A servo motor sticks out of the side of a robot's elbow housing and needs a cover against spatter, dust and knocks. Measured from the motor's axis on the housing's flat side (x forward, z up), the opening is a band round five circles, given as x, z, radius in mm: 0, 0, 56; 70, −34, 20; 128, 6, 16; 128, 40, 16; −62, 34, 22. M4 threads lie at (−45, −44), (76, −60), (150, 24), (96, 63), (−10, 63) and (−90, 34). The motor's end, 50 mm across, stands 20 mm proud of the side, and cables pass beside it. A gasket, 0.8 mm thick when squeezed, lies under the cover. The shop builds 1,500 robots a year, with one cover each.

The opening has an irregular outline and the cover needs depth, so folded sheet would need welded corners. At 1,500 a year a sand casting in A356 gives the domed shape from a cheap pattern; only the rim is faced and the holes are drilled.

The dome follows the opening, 2 mm outside it, and rises 28 mm. With a 4 mm wall it is 24 mm deep inside, so the motor's end has 24 + 0.8 − 20 = 4.8 mm of air. Its sides lean 4° to leave the sand, and its top edge is rounded at 12 mm outside and 8 mm inside.

A flange, 5 mm thick, runs 12.5 mm beyond the opening and takes in all six screws, which lie 6 to 7 mm outside the edge. Each screw hole is 4.5 mm, with an 8 mm seat sunk 1 mm into the flange, so the head bears on a machined face.

CAD program (CadQuery, mm):

```python
"""Elbow cover."""

import math
import cadquery as cq

DRAFT = 1.5
STOCK = 2.5  # on cast faces that are machined
GATED = 7  # likewise, with the stub of the gate
CLEAR = {3: 3.4, 4: 4.5, 5: 5.5, 6: 6.6, 8: 9, 10: 11}


def polar(r, angle, about=(0, 0)):
    return about[0] + r * math.cos(math.radians(angle)), about[1] + r * math.sin(math.radians(angle))


def flipped(points):
    """The same pattern as seen from the other side."""
    return [(u, -v, *rest) for u, v, *rest in reversed(points)]


def wrap(circles, grow=0.0, z=0.0):
    """The outline, at height z, of a band laid anticlockwise round circles (u, v, radius)."""
    circles = [(u, v, r + grow) for u, v, r in circles]
    pairs = list(zip(circles, circles[1:] + circles[:1]))
    leave = [math.degrees(math.atan2(b[1] - a[1], b[0] - a[0]) - math.acos((a[2] - b[2]) / math.dist(a[:2], b[:2])))
             for a, b in pairs]
    outline = cq.Workplane("XY", origin=(0, 0, z)).moveTo(*polar(circles[0][2], leave[-1], circles[0]))
    for k, a in enumerate(circles):
        sweep = (leave[k] - leave[k - 1]) % 360
        if k:
            outline = outline.lineTo(*polar(a[2], leave[k - 1], a))
        outline = outline.threePointArc(polar(a[2], leave[k - 1] + sweep / 2, a), polar(a[2], leave[k], a))
    return outline.close()


COVER_WALL = 4
ELBOW_COVER_HIGH = 28
ELBOW_WINDOW = flipped([(0, 0, 56), (70, -34, 20), (128, 6, 16), (128, 40, 16), (-62, 34, 22)])
ELBOW_COVER_SCREWS = flipped([(-45, -44), (76, -60), (150, 24), (96, 63), (-10, 63), (-90, 34)])


def elbow_cover_skin():
    """Closes the housing's side over the motor; z = 0 is the faced rim, z points away from the housing, and the housing's up is -y"""
    flange = wrap(ELBOW_WINDOW, 12.5, -STOCK).extrude(5 + STOCK, taper=DRAFT).edges(">Z").fillet(1.5)
    dome = wrap(ELBOW_WINDOW, 2).extrude(ELBOW_COVER_HIGH, taper=4).edges(">Z").fillet(12)
    skin = flange.union(dome)
    ledge = skin.faces("|Z").faces(">Z[1]").val()
    return skin.newObject(ledge.innerWires()[0].Edges()).fillet(2)


def elbow_cover_room():
    return (
        wrap(ELBOW_WINDOW, 2 - COVER_WALL, -STOCK)
        .extrude(ELBOW_COVER_HIGH + STOCK - COVER_WALL, taper=4)
        .edges(">Z")
        .fillet(8)
    )


# rim
piece = elbow_cover_skin().cut(elbow_cover_room()).cut(wrap(ELBOW_WINDOW, 20).extrude(-GATED))

# screw holes
result = (
    piece.copyWorkplane(cq.Workplane("XY", origin=(0, 0, 4 + 3)))
    .pushPoints(ELBOW_COVER_SCREWS)
    .cboreHole(CLEAR[4], 8, 3)
)
```
